- Bridges two straps that turn with a robot's wrist, and keeps a loose tool hose off the gap between the turning wrist and the fixed gearbox flange.
- Datum: roll axis; x along the forearm from the arch's middle, z up.
- Gearbox flange: radius 120 mm, stands still while the arch turns round it. Nothing may touch.
- Straps: upright, 3 mm thick, inner faces 128 mm either side of the axis. Each has M6 clearance holes at x = ±25, z = −25. Screws come from outside and reach 7 mm inside the strap.
- Wrist lug: starts at x = 47.
- Room behind the straps is too tight for a spanner.
- Load: the hose brushing over it.
- 40 a year, in weld spatter.

The arch has to pass between a flange of radius 120 and straps at 128. A 3 mm strip rolled to an inside radius of 125 fills that gap: it lies against the straps and clears the flange by 5 mm all round. A smooth half circle also gives the hose no corner to catch on as it slides round. Left square from the laser, though, the strip's two long outer edges would chafe the hose where it crosses them. Before painting, they are rounded to a radius of 1 mm, and the outline's other edges are broken by 0.3 mm for the hand.

It is mild steel, cut flat by laser, rolled and painted black. At 90 mm wide it ends 2 mm before the wrist's lug. Straight legs run 40 mm below the axis and lie flat on the straps.

No spanner fits inside, so four M6 clinch nuts are pressed into the legs beforehand. Their bodies stand 4 mm inward. Level with the axis they would come within 1 mm of the flange. At 25 mm below it, the flange has curved away and they keep more than 2 mm. The holes for them are cut with the outline, and their rims are left unbroken, as the nuts grip in that metal.

The model, in CadQuery:

```python
"""Hose arch."""

import math
import cadquery as cq

CLINCH = {4: (5.4, 7.9, 2), 6: (8.7, 11, 4)}  # self-clinching nuts: shank, body, height

ARCH_T = 3
ARCH_LENGTH = 90
ARCH_END = -40
ARCH_RADIUS = 125
HOSE_ROUND = 1  # on the two long outer edges, which the hose crosses
EDGE_BREAK = 0.3  # on the outline's other edges; the nuts' holes stay sharp
ARCH_SPOTS = [(-25, -25), (25, -25)]


def from_axis(edge):
    """How far an edge's middle lies from the roll axis or, on the legs, to the side of it."""
    middle = edge.positionAt(0.5)
    return math.hypot(middle.y, max(middle.z, 0))


def make_hose_arch():
    inside, outside = ARCH_RADIUS, ARCH_RADIUS + ARCH_T
    part = (
        cq.Workplane("YZ")
        .workplane(offset=-ARCH_LENGTH / 2)
        .moveTo(-outside, ARCH_END)
        .lineTo(-outside, 0)
        .threePointArc((0, outside), (outside, 0))
        .lineTo(outside, ARCH_END)
        .lineTo(inside, ARCH_END)
        .lineTo(inside, 0)
        .threePointArc((0, inside), (-inside, 0))
        .lineTo(-inside, ARCH_END)
        .close()
        .extrude(ARCH_LENGTH)
    )
    holes = (
        cq.Workplane("XZ")
        .pushPoints(ARCH_SPOTS)
        .circle(CLINCH[6][0] / 2)
        .extrude(outside + 1, both=True)
    )
    part = part.cut(holes)

    part = (
        part.faces("|X").edges()
        .filter(lambda edge: from_axis(edge) > outside - 0.1)
        .fillet(HOSE_ROUND)
    )
    return (
        part.faces("|X").edges()
        .filter(lambda edge: from_axis(edge) < inside + 0.1)
        .add(part.faces("|Z").edges())  # with the legs' ends
        .chamfer(EDGE_BREAK)
    )


result = make_hose_arch()
```
